Under each leg of a machine stand, a levelling foot needs a base that lies flat on a clean-room floor and carries 12 kN. From the leg's axis at floor level, with y inboard, it takes an iron ramp 150 mm wide from y = -85 to 45, with M10 threads at (±58, -45); an upright strip welded along its front edge at y = -85; two M12 floor anchors at (±90, 125); and on each side an upright guard on M5 screws at y = ±50, 7.5 mm above the floor. The guards must pass outside a plate 212 mm wide that moves up and down above the ramp, a frame tube 150 mm wide runs inboard overhead from 120 mm above the floor, and the yearly need is 150.

A flat plate does this job: 218 x 235 mm and 15 mm thick, laser cut from S235 so that the front strip can be welded on.

- **Width.** At 218 mm the guards on its sides stand 3 mm clear of the 212 mm plate that moves between them.
- **Length.** The plate runs from the ramp's front to y = 150, which leaves 25 mm behind the anchors' centres. Their 13.5 mm holes lie 8 mm clear of the overhead tube's side, so it doesn't cover them from above.
- **Thickness.** The guards' M5 threads go 14 mm into the edges, and 15 mm leaves 5 mm of steel above and below them. Strength needs less: 12 kN over the ramp's 150 x 130 mm is 0.6 MPa.
- **Underside.** The ramp's M10 screws come from below in 23 mm countersinks. Their heads end just under the surface, so the plate still lies flat.

The two inboard corners have a 5 mm radius.

The model, in CadQuery:

```python
"""Shoe."""

import cadquery as cq

CLEAR = {4: 4.5, 5: 5.5, 6: 6.6, 8: 9, 10: 11, 12: 13.5, 16: 18}
BLIND_THREAD = 14
SHOE_W = 218
SHOE_T = 15
SHOE_TAIL, ANCHOR_X, ANCHOR_Y = 65, 90, 125  # two M12 floor anchors behind each leg
CHEEK_SCREW_Y = 50
FOOT_L = 170
SHOE_SINK = 23
SHOE_SCREWS = [(x, -45) for x in (-58, 58)]
ANCHORS = [(x, ANCHOR_Y) for x in (-ANCHOR_X, ANCHOR_X)]
SPRING_PLATE_R = 5
SIDES = (-1, 1)

CHEEK_SCREWS = [(i * CHEEK_SCREW_Y, SHOE_T / 2) for i in SIDES]

shoe = (
    cq.Workplane("XY")
    .center(0, SHOE_TAIL / 2)
    .box(SHOE_W, FOOT_L + SHOE_TAIL, SHOE_T, centered=(True, True, False))
    .edges("|Z and >Y")
    .fillet(SPRING_PLATE_R)
    .faces(">Z")
    .workplane(origin=(0, 0, 0))
    .pushPoints(ANCHORS)
    .hole(CLEAR[12])
    # seen from below, y runs the other way
    .faces("<Z")
    .workplane(origin=(0, 0, 0))
    .pushPoints([(x, -y) for x, y in SHOE_SCREWS])
    .cskHole(CLEAR[10], SHOE_SINK, 90)
)
for cheek in ("<X", ">X"):
    shoe = (
        shoe.faces(cheek)
        .workplane(origin=(0, 0, 0))
        .pushPoints(CHEEK_SCREWS)
        .hole(5, BLIND_THREAD)
    )

result = shoe
```
